- Closes the underside of a valve's drive box against fingers and dropped screws. It comes off for service.
- Datum: shaft axis and the face of the neck, where the box begins.
- It rests on two side plates whose outer faces are 160 apart. Their edges lie 28.5 from the axis up to 41 from the neck, then 57.5 up to 78, where an end plate stands. The step's edge has a 1 mm chamfer.
- M3 threads for it: at 21 and 59 from the neck, 70 to each side.
- Inside, a coupling 55 across turns from 29 on, and adjusting screws reach 25.4 from the axis.
- No load beyond handling. Air, under 80 °C.
- 200 a year.

Nothing here needs a press tool at 200 a year: one laser-cut blank and two bends make the stepped shape. The sheet is 1.5 mm 5052-H32, which takes an inside radius of one thickness without cracking; clear anodising protects it.

The cover lies on the outside of the side plates' edges, because there is no room within. Where the box is low, its inner face is 28.5 mm from the axis and the coupling turns at 27.5. The step's web stiffens it across the 160 mm width.

It starts 2 mm from the neck and stops 0.3 mm short of the end plate, so bending tolerance doesn't jam it. Four 3.6 mm holes give the M3 screws 0.3 mm of play all round. They sit about 15 mm from the bends, far enough not to be drawn oval.

The part in CadQuery (millimetres):

```python
"""Bottom cover, drawn upside down: z runs from the shaft's axis toward what is the underside in use. x runs along the shaft, and the neck's face is at x = 140."""

import cadquery as cq

BOX_W, BOX_H, WAIST_H = 160, 118, 60
STEP_X = 181
PLATE_X = 218
SIDE_T = 20
SIDE_Y = (BOX_W - SIDE_T) / 2
SHEET = 1.5
BEND_R = SHEET
COVER_X, COVER_GAP = 142, 0.3
COVER_SCREWS = [(161, WAIST_H / 2), (199, BOX_H / 2)]
COVER_HOLE = 3.6

low, high, end = WAIST_H / 2, BOX_H / 2, PLATE_X - COVER_GAP
cover = (
    cq.Workplane("XZ")
    .polyline([(COVER_X, low - SHEET), (STEP_X, low - SHEET), (STEP_X, high - SHEET), (end, high - SHEET),
               (end, high), (STEP_X - SHEET, high), (STEP_X - SHEET, low), (COVER_X, low)])
    .close()
    .extrude(BOX_W / 2, both=True)
)
for inside, outside in (
    ((STEP_X - SHEET, 0, low), (STEP_X, 0, low - SHEET)),
    ((STEP_X, 0, high - SHEET), (STEP_X - SHEET, 0, high)),
):
    cover = cover.edges(cq.selectors.NearestToPointSelector(inside)).fillet(BEND_R)
    cover = cover.edges(cq.selectors.NearestToPointSelector(outside)).fillet(BEND_R + SHEET)

for x, z in COVER_SCREWS:
    holes = (
        cq.Workplane("XY", origin=(x, 0, z))
        .pushPoints([(0, -SIDE_Y), (0, SIDE_Y)])
        .circle(COVER_HOLE / 2)
        .extrude(2 * SHEET, both=True)
    )
    cover = cover.cut(holes)

result = cover
```
